- Shuts a 12 mm opening in the underside of a gripper's base. Behind it lies a greased pinion; someone who later adds a position sensor takes this part off.
- It lies in a round seat, 32.5 mm across and 4.5 mm deep, centred on the opening. The base's mounting face, which bolts flat to a gantry plate, is the datum for that depth.
- The seat's floor has an O-ring 13 x 1.5 round the opening, in a recess 16 mm across and 1.2 deep, and M3 threads 11.5 mm either side of the centre.
- No pressure behind it; coolant mist and grit outside.
- 500 a year.

Nothing may stand proud of the mounting face, so the cover has to stay within 4.5 mm, screws included. A disc 4 mm thick lies 0.5 mm below the face, and two countersunk M3 screws sink into it completely.

It only has to press an O-ring by 0.3 mm, and 4 mm of steel stays flat between two screws 23 mm apart. The diameter is 32 mm, which drops into the 32.5 mm seat without fitting.

A flat disc with two holes is a laser-cut part, and countersinking is the only machining after that. Plating protects the S355 from coolant.

The part in build123d (millimetres):

```python
"""Sensor cover. Its inner face, on the seat's floor, is z = 0; z points out of the base, toward the mounting face at z = 4.5."""

from build123d import *

CLEAR = {3: 3.4, 5: 5.5, 8: 8.4, 10: 11, 12: 13}
SINK = {3: 6.9, 5: 11.3, 12: 27}  # countersinks for ISO 10642
CAP_D = 32
CAP_SCREW_AT = [(-11.5, 0), (11.5, 0)]
COVER_T = 4
DOWN = (Align.CENTER, Align.CENTER, Align.MAX)
UP = (Align.CENTER, Align.CENTER, Align.MIN)


def on_z(z, way, points):
    """Places (x, y) on a face that looks along z."""
    return [Plane((x, y, z), z_dir=(0, 0, way)) for x, y in points]


def hole(places, d, depth, lead=0):
    """A hole at each place, with a 45 degree lead-in."""
    with Locations(*places):
        Cylinder(d / 2, depth, align=DOWN, mode=Mode.SUBTRACT)
        if lead:
            Cone(d / 2, d / 2 + lead, lead, align=DOWN, mode=Mode.SUBTRACT)


def countersunk_hole(places, size, depth):
    hole(places, CLEAR[size], depth, (SINK[size] - CLEAR[size]) / 2)


with BuildPart() as cover:
    Cylinder(CAP_D / 2, COVER_T, align=UP)
    countersunk_hole(on_z(COVER_T, 1, CAP_SCREW_AT), 3, COVER_T)

result = cover.part
```
